A pocket drone has a plastic radio window in each long side. Four small tabs, let into the top of its metal lid, hold the windows in place: 80,000 a year.

Datum: axis of the hole through the lid, on the floor of the tab's slot; x points out to the case's side, z up.

- The slot is 4 mm wide and 1.3 mm deep. It runs from a round end at x = -2.3 to the open side at x = 3.
- The hole is 3.2 mm across, through 0.8 mm of lid. Under the lid the window's shelf, 1.1 mm thick, lies on one side of the hole only, toward the window's middle. Its end is notched to a radius of 1.6 mm about the hole's axis.
- A steel strip lies under the shelf, its top at z = -1.9. An M1 x 2.5 thread-forming screw comes up through its 0.3 mm thickness.
- The strip must clamp the shelf, not the tab.
- The only load is that screw's pull. The top shows, and should lie flush.

The tab is a flush cap and a nut in one, so it is moulded in polycarbonate, which takes a formed thread.

The head is 1.3 mm thick, 3.8 mm wide and 5.2 mm long, 0.1 mm clear of the slot on each side and at its round end. A 3 mm peg reaches down 1.8 mm. The strip lies at 1.9 mm, so the peg ends 0.1 mm short and the screw's pull goes into the shelf first. The shelf lies on one side of the screw only, so a few newtons tip the strip's end onto the peg's far edge. That edge is 1.3 mm from the screw's axis and the shelf 1.6 mm, so of any further pull the shelf gets about 1.3 / 2.9 = 45%. So the part as drawn misses a need: the strip clamps the tab too.

The strip must be stiffer: 1 mm thick instead of 0.3 mm, with the added steel on its underside, where there is room. It is 2.6 mm wide and runs 26.8 mm from one shelf's notch to the other's. At 0.3 mm its bending stiffness is 193,000 x 2.6 x 0.3³ / 12 = 1130 N mm², so each newton of pull lifts its end by 1.6 x 13.4 x 2.9 / 1130 = 0.055 mm, and the 0.1 mm gap closes at about 2 N. At 1 mm it is (1 / 0.3)³ = 37 times as stiff. A pull of 30 N then lifts the end by 30 x 0.055 / 37 = 0.045 mm, which leaves half the gap for the give of the plastic shelf. The screwdriver must be set to keep the pull under those 30 N. The screw becomes an M1 x 3.5, with 3.5 - 1 - 0.1 = 2.4 mm in the plastic, 0.2 mm short of the pilot hole's end. The tab itself can stay as it is.

The pilot hole is 0.8 mm across and 2.6 mm deep. It runs up into the head and leaves 0.5 mm of roof. The screw has 2.5 - 0.3 - 0.1 = 2.1 mm in the plastic, two diameters of thread.

The gate sits in a pocket 0.5 mm deep under the round end, where its stub touches neither the slot nor the visible face. A 0.2 mm chamfer breaks the outer top edge.

CAD program (CadQuery, mm):

```python
"""Side tab. Its origin lies on the peg's axis, in the face that bears on the shell."""

import cadquery as cq

WIDTH = 67.4
HEIGHT = 10.2
SIDE_X = WIDTH / 2
EDGE = 0.2
FIT = 0.1
GATE_POCKET = (0.5, 1.6, 0.6)       # sinks a gate's vestige behind an edge that fits its notch: depth, width and height
PAD_Z = 8.1
SIDE_T = 1.1
TAB_W = 4
TAB_L = 5.3
TAB_T = 1.3
PEG_X = 30.7
PEG_D = 3
TAB_PILOT = (0.8, 2.6)
STRIP_T = 0.3
STRIP_Z = PAD_Z - SIDE_T - STRIP_T
FROM_X = (False, True, False)

tab_x = SIDE_X - PEG_X - TAB_L + FIT
p = (
    cq.Workplane("XY", origin=(tab_x, 0, 0))
    .box(TAB_L - FIT, TAB_W - 2 * FIT, TAB_T, centered=FROM_X)
    .edges("|Z").edges("<X").fillet(TAB_W / 2 - 1.5 * FIT)
    .faces(">X").edges(">Z").chamfer(EDGE)
)
p = p.cut(cq.Workplane("XY", origin=(tab_x, 0, 0)).box(*GATE_POCKET, centered=FROM_X))

peg = HEIGHT - TAB_T - STRIP_Z - STRIP_T - FIT      # ends short, so that the strip clamps the side piece
p = p.union(
    cq.Workplane("XY").circle(PEG_D / 2).extrude(-peg)
    .faces("<Z").edges().chamfer(EDGE)
)
p = p.cut(cq.Workplane("XY", origin=(0, 0, -peg)).circle(TAB_PILOT[0] / 2).extrude(TAB_PILOT[1]))

result = p
```
